- Joins a walking robot's foot to the cross in its ankle, and takes the two rods that pitch and roll the foot. Datum: cross centre; y to the heel, z up.
- Cross: 29.8 mm square, 18 mm thick. The foot rolls 20° each way about y on two 8 mm pins, one in front and one behind. They run in bushes 10 mm outside, 8.5 mm long behind a 1 mm collar that faces the cross. The pins' 13 mm heads go in from outside.
- Shin: two cheeks, 32 mm apart in x, ending 13 mm below the axis; they pitch 58° and 42°.
- Rods: balls 20 mm wide, centred at x ±28, y 40, z 0, each on an M8 bolt along x.
- Foot plate: top at z −53, solid for x ±18, y −32 to 33.
- Loads: 630 N standing; 1.5 kN in each rod, either way, with the foot level, and up to about 4 kN in one at the ends of travel.
- Dry rooms; 120 a year.

With the foot level, rods and weight put 2 × 1.5 + 0.63 = 3.6 kN on the cross, half on each bush: 1,800 / (8 × 9.5) = 24 MPa, and nearly twice that at the ends of travel. One piece of 7075, milled, keeps both bush bores in line.

The cheeks start 16 mm from the centre, which leaves room for the bushes' collars. The front one is 8.5 mm thick, a bush's length. They are 24 mm wide with round tops, so they roll between the shin's cheeks. The gap's floor lies at z −41, well below the shin, and leaves a 12 mm base.

The heel is 36 mm wide, so its sides meet the balls at x ±18. A 14 mm hole runs through it along y, because the rear pin's 13 mm head must pass. The M8 threads end at that hole and keep 11 mm.

Four M5 threads from below sit under the cheeks, where there is depth for them. Two 4 mm dowels locate the foot.

The model, in build123d:

```python
"""Ankle fork."""

import math
from functools import cache
from typing import NamedTuple
from build123d import *

ANKLE_Z = 70
PRESS = 0.02
SLIP = 0.05
DOWEL_ROOM = 1
PITCH = {2: 0.4, 2.5: 0.45, 3: 0.5, 4: 0.7, 5: 0.8, 6: 1, 8: 1.25}
CLEARANCE = {2: 2.4, 2.5: 2.9, 3: 3.4, 4: 4.5, 5: 5.5, 6: 6.6, 8: 9}
COUNTERBORE = {2.5: 5, 3: 6.2, 4: 8, 5: 9.5}
COUNTERSINK = 2.24  # times the thread
CAP = "ISO4762"
SUNK = "ISO10642"


class Pin(NamedTuple):
    """A hardened dowel pin, ISO 8734. Its places lie on the face that it is pressed into, with z pointing out."""

    name: str
    d: float
    length: float
    sunk: float

    def seat(self, places, through=0):
        drill(places, (self.d - PRESS, 0), (self.d - PRESS, -(through or self.sunk + DOWEL_ROOM)))

    def clear(self, places, through=0):
        drill(places, (self.d + SLIP, through or self.length - self.sunk + DOWEL_ROOM), (self.d + SLIP, 0))


FRAME_DOWEL = Pin("Frame dowel", 4, 10, 6)
CROSS_HALF = 14.9
LUG_IN = 16
LUG_OUT = 24.5
LUG_R = 12
BUSH_D = 10
BALL_W = 20
HEEL_HALF, HEEL_Y, HEEL_R, HEEL_START, PIVOT_WAY = 18, 40, 10, 30, 14
WINDOW_R = 6.5
SOLE_T = 4
FOOT_T = 13
FOOT_TOP = SOLE_T + FOOT_T - ANKLE_Z
FORK_BASE, FORK_SCREWS, FORK_DOWEL_Y = 12, ((-6, -18), (6, -18), (-6, 18), (6, 18)), (-9, 26)
ADD = Mode.ADD
CUT = Mode.SUBTRACT
X, Y, Z = Vector(1, 0, 0), Vector(0, 1, 0), Vector(0, 0, 1)


def sin(degrees):
    return math.sin(math.radians(degrees))


def cos(degrees):
    return math.cos(math.radians(degrees))


def front(y):
    """Sketch plane with x across and z up; it extrudes toward -y."""
    return Plane.XZ.offset(-y)


def side(x):
    return Plane.YZ.offset(x)


def frame(origin, z=Z, x=None):
    z = Vector(z).normalized()
    return Location(Plane(origin, x_dir=x or (X if abs(z.X) < 1e-6 else Z if abs(z.Z) < 1e-6 else Y.cross(z)), z_dir=z))


def both_sides(half):
    """A half outline and its mirror image."""
    return [*half, *((-c[0], *c[1:]) for c in reversed(half))]


def outline(corners):
    """A face through corners (u, v), (u, v, radius) or (u, v, -chamfer)."""
    points, ends, edges = [Vector(*c[:2]) for c in corners], [], []
    for k, corner in enumerate(corners):
        p, size = points[k], corner[2] if len(corner) > 2 else 0
        a, b = (points[k - 1] - p).normalized(), (points[(k + 1) % len(points)] - p).normalized()
        half = a.get_angle(b) / 2
        back = size * cos(half) / sin(half) if size > 0 else -size
        ends.append((p + a * back, p + (a + b).normalized() * size * (1 / sin(half) - 1) if size > 0 else None, p + b * back))
    for k, (start, middle, end) in enumerate(ends):
        if (start - ends[k - 1][2]).length > 1e-6:
            edges.append(Edge.make_line(ends[k - 1][2], start))
        if (end - start).length > 1e-6:
            edges.append(Edge.make_line(start, end) if middle is None else Edge.make_three_point_arc(start, middle, end))
    return Face(Wire(edges))


def shape(*corners, radius=0, mode=ADD):
    add(outline([(*c, radius) if len(c) == 2 else c for c in corners]), mode=mode)


def span(u0, u1, v0, v1, radius=0, mode=ADD):
    shape((u0, v0), (u1, v0), (u1, v1), (u0, v1), radius=radius, mode=mode)


def spun(*profile):
    """A profile of (diameter, z) corners, turned about z."""
    return Solid.revolve(Plane.XZ * outline([(c[0] / 2, *c[1:]) for c in profile]), 360, Axis.Z)


def turned(*profile, mode=ADD):
    add(spun(*profile), mode=mode)


def drill(places, *steps):
    """Holes whose wall runs through the given (diameter, z), from the top down."""
    with Locations(*places):
        turned((0, steps[0][1]), *steps, (0, steps[-1][1]), mode=CUT)


class Screws(NamedTuple):
    """Screws of one size. Each place is the face under the head, or the top of a sunk head, with z pointing out; the thread starts grip below it."""

    kind: str
    size: float
    length: float
    grip: float
    places: list

    def at(self, *places):
        return self._replace(places=[a * b for a in places for b in self.places])

    def clear(self, sink=0):
        d, sunk = CLEARANCE[self.size], COUNTERSINK * self.size
        if self.kind == SUNK:
            drill(self.places, (sunk + 2 * (sink + 0.2), sink + 0.2), (d, (d - sunk) / 2), (d, -self.grip - 0.2))
        elif sink:
            drill(self.places, (COUNTERBORE[self.size], sink), (COUNTERBORE[self.size], 0), (d, 0), (d, -self.grip - 0.2))
        else:
            drill(self.places, (d, 0), (d, -self.grip - 0.2))

    def tap(self, through=0):
        pitch = PITCH[self.size]
        if through:
            drill(self.places, (self.size, -self.grip), (self.size, -self.grip - through))
        else:
            end = -self.length - 1.5 * pitch
            drill(self.places, (self.size, -self.grip), (self.size, end), (self.size - pitch, end), (self.size - pitch, end - 1.6 * pitch))

    def threads(self, depth=None):
        """The tapped holes of a bought part."""
        end = self.grip + depth if depth else self.length + 1.5 * PITCH[self.size]
        return [{"male": False, "d": self.size, "pitch": PITCH[self.size], "from": point(p, -self.grip), "to": point(p, -end)} for p in self.places]


def numbers(vector):
    return [round(v, 4) + 0.0 for v in vector]


def point(place, z=0):
    return numbers((place * Pos(0, 0, z)).position)


ROLL_PIVOTS = [frame(s * CROSS_HALF * Y, s * Y) for s in (1, -1)]


def heel_screws(y):
    return Screws(CAP, 8, 30, BALL_W, [frame((s * (HEEL_HALF + BALL_W), y, 0), s * X) for s in (1, -1)])


def bush_seats(pivots, at=Location()):
    drill([at * p for p in pivots], (BUSH_D, LUG_OUT - CROSS_HALF), (BUSH_D, 0))


def heel_holes(y):
    """Threads for the rod ends' bolts, and the way to the rear pivot."""
    drill([frame((0, LUG_OUT, 0), Y)], (PIVOT_WAY, y), (PIVOT_WAY, 0))
    heel_screws(y).tap(HEEL_HALF)


FORK_DOWELS = [frame((0, y, FOOT_TOP), -Z) for y in FORK_DOWEL_Y]
FOOT_SCREWS = Screws(CAP, 5, 16, FOOT_T - 5.5, [frame((x, y, FOOT_TOP - FOOT_T + 5.5), -Z) for x, y in FORK_SCREWS])


@cache
def make_ankle_fork():
    base = FOOT_TOP + FORK_BASE
    with BuildPart() as fork:
        with BuildSketch(front(HEEL_START)):
            shape(*both_sides(((LUG_R, LUG_R, LUG_R), (LUG_R, -18, 30), (LUG_R + 2, FOOT_TOP))))
        extrude(amount=HEEL_START + LUG_OUT)
        with BuildSketch(side(0)):
            span(-LUG_IN, LUG_IN, base, 2 * LUG_R, WINDOW_R)
        extrude(amount=HEEL_HALF, both=True, mode=CUT)
        with BuildSketch(side(0)):
            shape((HEEL_START, HEEL_R), (HEEL_Y + HEEL_R, HEEL_R, HEEL_R), (HEEL_Y + HEEL_R, -HEEL_R, HEEL_R), (HEEL_START, -HEEL_R))
        extrude(amount=HEEL_HALF, both=True)
        bush_seats(ROLL_PIVOTS)
        heel_holes(HEEL_Y)
        FOOT_SCREWS.tap()
        FRAME_DOWEL.seat(FORK_DOWELS)
    return fork.part


result = make_ankle_fork()
```
